A small racing drone needs a lid that ties together the tops of its four posts and guards the electronics. Taking the middle of the aircraft as datum, with x to the rear, the 5 mm posts stand at x -31.8, y ±9.8 mm and x 31, y ±5.25 mm, and each takes an M3 screw from above. Propeller discs 76.2 mm across turn close to the lid's level around x ±66.3, y ±44.7, and must not touch it. At the front, a camera lens pivots at x -23.8, 9.2 mm below the lid, and tilts up past its edge. A thumb may press with 50 N at the datum. Every gram counts; the yearly need is 1,000, and the shop routs circuit-board panels but no carbon.

The thumb load falls in the middle, far from the posts, so the material belongs in a spine there and much of the rest can be cut away. I use 2 mm woven glass and epoxy, FR4, drilled and routed flat. It needs no tooling of its own.

A 3.8 mm spine runs for 40 mm between two windows. Its section modulus is 3.8 x 2² / 6 = 2.53 mm³, so 50 N gives 99 MPa with the spine's ends held and 197 MPa with them free, against more than 400 MPa for the laminate. In 1 mm sheet those figures would be four times higher, and free ends would break.

Two slim side rails join the front and rear screws. The front edge is notched back to x -24.7 between two ears, so that the lens can rise through it. The ear tips stay more than 4 mm clear of the propeller discs. The 3.2 mm holes give M3 screws close clearance.

The part in FreeCAD (millimetres):

```python
"""Top plate."""

import math

import FreeCAD as App
import Part
from FreeCAD import Vector

SCREW_HOLE = 3.2  # close clearance for M3
FRONT_POST_X, FRONT_POST_Y = -31.8, 9.8
REAR_POST_X, REAR_POST_Y = 31, 5.25
POSTS = [(x, side * y) for x, y in ((FRONT_POST_X, FRONT_POST_Y), (REAR_POST_X, REAR_POST_Y)) for side in (-1, 1)]
TOP_T = 2
FRONT_EAR_TIP = (-41.4, 10, 0.3)
REAR_EAR_TIP = (39.3, 5.4, 0.8)
REAR_EAR_HEEL = (32.7, 9.1, 7)
REAR_NOTCH = (29.2, 0, 1.7)
TOP_EDGE = [REAR_EAR_TIP, REAR_EAR_HEEL, (13, REAR_EAR_HEEL[1], 150), (-8.3, 10.6, 35), (-22.6, 19.2, 0.8), (-33, 12.5, 20),
            FRONT_EAR_TIP, (-24.7, 4, 5)]
SPINE_W = 3.8
TOP_WINDOW = [(-20.4, SPINE_W / 2, 1.5), (19.6, SPINE_W / 2, 1.8), (19.6, 6.1, 1.8), (-6.5, 7.7, 35), (-20, 13.1, 1.5), (-23.6, 9.5, 1.5)]


def outline(corners):
    """A closed outline with each corner rounded by its own radius."""
    points = [Vector(x, y, 0) for x, y, _ in corners]
    arcs = []
    for i, (_, _, radius) in enumerate(corners):
        corner = points[i]
        back = (points[i - 1] - corner).normalize()
        ahead = (points[(i + 1) % len(points)] - corner).normalize()
        half = back.getAngle(ahead) / 2
        setback = radius / math.tan(half)
        middle = (back + ahead).normalize() * (radius / math.sin(half) - radius)
        arcs.append((corner + back * setback, corner + middle, corner + ahead * setback))

    edges = []
    for i, arc in enumerate(arcs):
        edges.append(Part.makeLine(arcs[i - 1][2], arc[0]))
        edges.append(Part.Arc(*arc).toShape())
    return Part.Face(Part.Wire(edges))


def mirrored(corners):
    """The same corners on the other side of the centre line, in the order that carries the outline on."""
    return [(x, -y, radius) for x, y, radius in reversed(corners)]


up = Vector(0, 0, TOP_T)
plate = outline([REAR_NOTCH, *TOP_EDGE, *mirrored(TOP_EDGE)]).extrude(up)
windows = [outline(corners).extrude(up) for corners in (TOP_WINDOW, mirrored(TOP_WINDOW))]
holes = [Part.makeCylinder(SCREW_HOLE / 2, TOP_T, Vector(x, y, 0)) for x, y in POSTS]

result = plate.cut(windows + holes)
Part.show(result)
```
